Please design the piston that pushes four 8 mm balls outward to lock a robot tool, and lets them in again. Heights are from the robot flange, toward the tool, in mm.

- Cylinder: 20 bore from 3 to 13.5, 17x1.5 seal. Rear stop is the floor at 3, outside a 13 hole; front stop a 16 boss at 14.2. Air enters both ends outside 8.3 radius.
- Rod guide: 10 bore, 14.2 to 25.5, with a 10x1.5 seal in a 12.6 groove.
- Balls: in radial bores at 30. Centres 8.5 off the axis with the piston forward, under 6 when back. A tool stops them at 8.25, with 1 mm of stroke to spare.
- Nose round the cam: ends at 36.5.
- Return spring: 7 outside, foot at -0.5, 28.5 long with the piston forward.

At 6 bar, closing force is 218 N and each ball presses with 150 N at every lock, 1,550 N at worst. Without air, only the spring's 30 N holds, and the balls must stay out. We make 500 a year; each does 400,000 changes a year.

An 8 mm ball pressed on a cam of similar size with 150 N makes about 3.6 GPa, so I use 100Cr6 hardened through to 60 HRC. The worst 1,550 N makes about 7.8 GPa, far over the 4.2 GPa that is the usual static limit for ball bearings, so it will dent cam and balls. The taper makes up for a dent of 0.01 mm with 0.05 mm of its stroke, but repeated loads may deepen it: before the series, a piston must be loaded to 1,550 N many times over and still lock and release. It is turned, drilled from behind, hardened, then ground on cam, rod, rim and groove.

One 12° cone would need 12 mm of stroke for the balls' 2.6 mm, and the cylinder allows 7. So a 50° ramp moves them first, then comes a land 7.7 mm across, then a 12° taper that wedges them. In a tool the taper has 1.1 mm left. If a load drives the piston back without air, the balls rest on the land, which cannot push it further.

The 9.95 rod does the guiding; the 19.7 rim runs clear of the bore. A 16 mm pad behind leaves a ring for the air. The spring pocket is 7.3 mm wide and 18 deep, and its drill point ends about 1 mm short of where the balls press in a tool.

CAD program (build123d, mm):

```python
"""Piston."""

from math import radians, tan
from build123d import *

EDGE = 0.2
POINT_ANGLE = 140  # floors of drilled holes
FLOOR_Z = 3
STROKE = 7
GROOVE_W = 2
PISTON_D, PISTON_L, PISTON_GROOVE_D, ROD_D = 19.7, 3.8, 17.35, 9.95  # the rod guides; the rim runs clear of the bore
STOP_D, PAD_L = 16, 0.4  # end stops that leave a ring of room for the air
RELIEF_D, RELIEF_W = 9.6, 1  # grinding relief at the rod's root
PAD_Z = FLOOR_Z + STROKE
PISTON_Z = PAD_Z + PAD_L
STOP_Z = PISTON_Z + PISTON_L
PISTON_GROOVE_Z = PISTON_Z + (PISTON_L - GROOVE_W) / 2
TIP_D = 4
TIP_Z = 35.5
LAND_D, LAND_L, TAPER_Z, TAPER_ANGLE, RAMP_ANGLE = 7.7, 0.9, 32.6, 12, 50
RAMP_Z = TAPER_Z + LAND_L + (LAND_D - TIP_D) / 2 / tan(radians(RAMP_ANGLE))
ROD_Z = TAPER_Z - (ROD_D - LAND_D) / 2 / tan(radians(TAPER_ANGLE))
SPRING_POCKET = 7.3
POCKET_DEPTH = 18
DOWN = (Align.CENTER, Align.CENTER, Align.MAX)


def point_length(d):
    return d / 2 / tan(radians(POINT_ANGLE / 2))


def drill(d, depth):
    """A blind hole with the drill's point, at each current location."""
    Cylinder(d / 2, depth, align=DOWN, mode=Mode.SUBTRACT)
    with Locations((0, 0, -depth)):
        Cone(0, d / 2, point_length(d), align=DOWN, mode=Mode.SUBTRACT)


def rims(part, d, *heights):
    """The circular edges of one diameter at these heights."""
    circles = part.edges().filter_by(GeomType.CIRCLE)
    return [e for e in circles if abs(2 * e.radius - d) < 0.001 and any(abs(e.arc_center.Z - z) < 0.001 for z in heights)]


CAM = [
    (TIP_D / 2 - EDGE, TIP_Z), (TIP_D / 2, TIP_Z - EDGE), (TIP_D / 2, RAMP_Z),
    (LAND_D / 2, TAPER_Z + LAND_L), (LAND_D / 2, TAPER_Z), (ROD_D / 2, ROD_Z), (ROD_D / 2, STOP_Z + RELIEF_W)]

with BuildPart() as piston:
    with BuildSketch(Plane.XZ):
        Polygon(
            (0, TIP_Z), *CAM, (RELIEF_D / 2, STOP_Z + RELIEF_W), (RELIEF_D / 2, STOP_Z), (PISTON_D / 2, STOP_Z),
            (PISTON_D / 2, PISTON_Z), (STOP_D / 2, PISTON_Z), (STOP_D / 2, PAD_Z), (0, PAD_Z), align=None)
        with Locations((PISTON_GROOVE_D / 2, PISTON_GROOVE_Z)):
            Rectangle(GROOVE_W, GROOVE_W, align=Align.MIN, mode=Mode.SUBTRACT)
    revolve(axis=Axis.Z)
    chamfer(rims(piston, PISTON_D, PISTON_Z, STOP_Z), EDGE)
    with Locations(-Plane.XY.offset(PAD_Z)):
        drill(SPRING_POCKET, POCKET_DEPTH)

result = piston.part
```
